Two pivots of a clamp arm need a wearing sleeve each, 20,000 a year in all. The sleeve sits on a 6 mm pin that is set permanently across a fork with a 6.8 mm gap. The arm, two plies of 3 mm steel measuring 6.1 mm together, turns on it in a reamed 9 mm hole. The worse pivot carries 5.93 kN when the clamp is locked, nearly at rest; the arm swings 92° with little load. Grease is packed in at assembly, there are no seals, and chips and coolant are about.

Length is the size that matters. At 6.4 mm the bush slips into the 6.8 mm fork. If setting the pin draws the fork in, the fork stops on the bush and the 6.1 mm arm still has 0.3 mm to move in.

The outside is 8.88 mm, which gives 0.12 mm of play for grease in the 9 mm hole. Its broken edges leave 5.8 mm at full diameter, and the plies, with 0.1 mm between them, bear on 5.7 mm of that. The pressure is 5,930 / (8.88 × 5.7) = 117 MPa, high for a greased joint open to dirt. I therefore cold form the bush from 16MnCr5, case harden it, grind the outside and hone the bore to 6 mm. A phosphate coat holds the grease. The edges are broken by 0.3 mm so that it enters the arm without scraping.

CAD program (FreeCAD, mm):

```python
"""Short bush."""

import FreeCAD as App
import Part
from FreeCAD import Vector

BUSH_HOLE, PIN_HOLE = 9, 6  # both H7: the arm's hole, reamed, and the bush's bore, honed
SIDE_PLAY = 0.2
BASE_GAP = 6.8  # the fork's gap, at either pivot
BUSH_PLAY, BUSH_EDGE = 0.12, 0.3
BUSH_D = BUSH_HOLE - BUSH_PLAY
SHORT_BUSH_L = BASE_GAP - 2 * SIDE_PLAY  # slips into the fork, and keeps it from pinching the arm


def outline(corners):
    """A face on the XZ plane through corners (u, v)."""
    points = [Vector(u, 0, v) for u, v in corners]
    return Part.Face(Part.makePolygon(points + points[:1]))


def tube(outside, bore, length, edge):
    """The half section of a ring on z = 0, with its edges broken."""
    a, b = bore / 2, outside / 2
    return [(a + edge, 0), (b - edge, 0), (b, edge), (b, length - edge), (b - edge, length), (a + edge, length), (a, length - edge), (a, edge)]


bush = outline(tube(BUSH_D, PIN_HOLE, SHORT_BUSH_L, BUSH_EDGE)).revolve(Vector(0, 0, 0), Vector(0, 0, 1), 360)

result = bush
Part.show(result)
```
